- First gear of a small servo, on the motor's shaft: 6.2 mN m at stall, up to 51,000 rpm, both ways.
- Heights from the motor's front face.
- Shaft: 1.0 mm, straight-knurled from 2.5 up to its end at 4.1. The motor's nose reaches 1.0.
- It drives an aluminium wheel with 48 teeth, module 0.3, profile shift -0.5, whose axis is 8.55 away and whose teeth lie at 2.8 to 4.0.
- It turns in a plastic hood with a bore of 4.0, closed at 4.4.
- Greased, up to about 70 °C.
- 20,000 a year; module 0.3 is our finest hob.

A centre distance of 8.55 at module 0.3 leaves nine teeth. So few would be undercut below a shift of 0.47, so I use +0.5, which also matches the wheel's -0.5. The tips are shortened to 3.51 across, because the shift would otherwise make them pointed, and they clear the hood by about 0.25.

The tooth force is small: 6.2 mN m at 1.35 mm is 4.6 N. Brass carries that, cuts cleanly at this size and runs well on aluminium. The blank is turned from bar, drilled and hobbed.

The bore is 0.95, so the knurled 1.0 mm shaft presses in and bites. Between bore and tooth roots 0.65 of brass remains to hold the press. The pinion is 1.6 long and overlaps the wheel's 1.2 face by 0.3 below and 0.1 above, so it can be pressed on 0.1 too far without losing contact.

CAD program (CadQuery, mm):

```python
"""Motor pinion. It stands on z = 0, which lies 2.5 above the motor's front face; foot and top are heights in the servo, where that face lies at 23.4."""

import math
import cadquery as cq

BACKLASH = 0.025


class Gear:
    def __init__(self, module, teeth, shift, addendum, foot, top, backlash=BACKLASH):
        self.module, self.teeth, self.shift, self.addendum = module, teeth, shift, addendum
        self.foot, self.top, self.backlash = foot, top, backlash


MOTOR_PINION = Gear(0.3, 9, 0.5, 0.85, 25.9, 27.5)  # module 0.3 is the finest hob
PRESSURE_ANGLE = 20
PINION_BORE_D = 0.95


def polar(radius, angle):
    return radius * math.cos(angle), radius * math.sin(angle)


def tip_d(gear):
    return gear.module * (gear.teeth + 2 * gear.addendum + 2 * gear.shift)


def root_d(gear):
    return gear.module * (gear.teeth - 2.5 + 2 * gear.shift)


def toothed(gear):
    """The outline of an involute gear with a tooth on +x."""
    alpha, pitch_r = math.radians(PRESSURE_ANGLE), gear.module * gear.teeth / 2
    base_r, root_r, tip_r = pitch_r * math.cos(alpha), root_d(gear) / 2, tip_d(gear) / 2
    thickness = gear.module * (math.pi / 2 + 2 * gear.shift * math.tan(alpha) - gear.backlash)

    def half(r):
        roll = math.acos(min(base_r / r, 1))
        return thickness / (2 * pitch_r) + math.tan(alpha) - alpha - math.tan(roll) + roll

    flank, step = [base_r + (tip_r - base_r) * share for share in (0, 0.1, 0.3, 0.65, 1)], 2 * math.pi / gear.teeth
    outline = cq.Workplane("XY").moveTo(*polar(root_r, -half(root_r)))
    for k in range(gear.teeth):
        middle = k * step
        rising = [polar(r, middle - half(r)) for r in flank]
        falling = [polar(r, middle + half(r)) for r in flank]
        outline = (
            outline.lineTo(*rising[0])
            .threePointArc(rising[1], rising[2])
            .threePointArc(rising[3], rising[4])
            .threePointArc(polar(tip_r, middle), falling[4])
            .threePointArc(falling[3], falling[2])
            .threePointArc(falling[1], falling[0])
            .lineTo(*polar(root_r, middle + half(root_r)))
            .threePointArc(polar(root_r, middle + step / 2), polar(root_r, middle + step - half(root_r)))
        )
    return outline.close()


gear = MOTOR_PINION
bore_d = PINION_BORE_D

result = toothed(gear).extrude(gear.top - gear.foot).faces(">Z").workplane(origin=(0, 0, 0)).hole(bore_d)
```
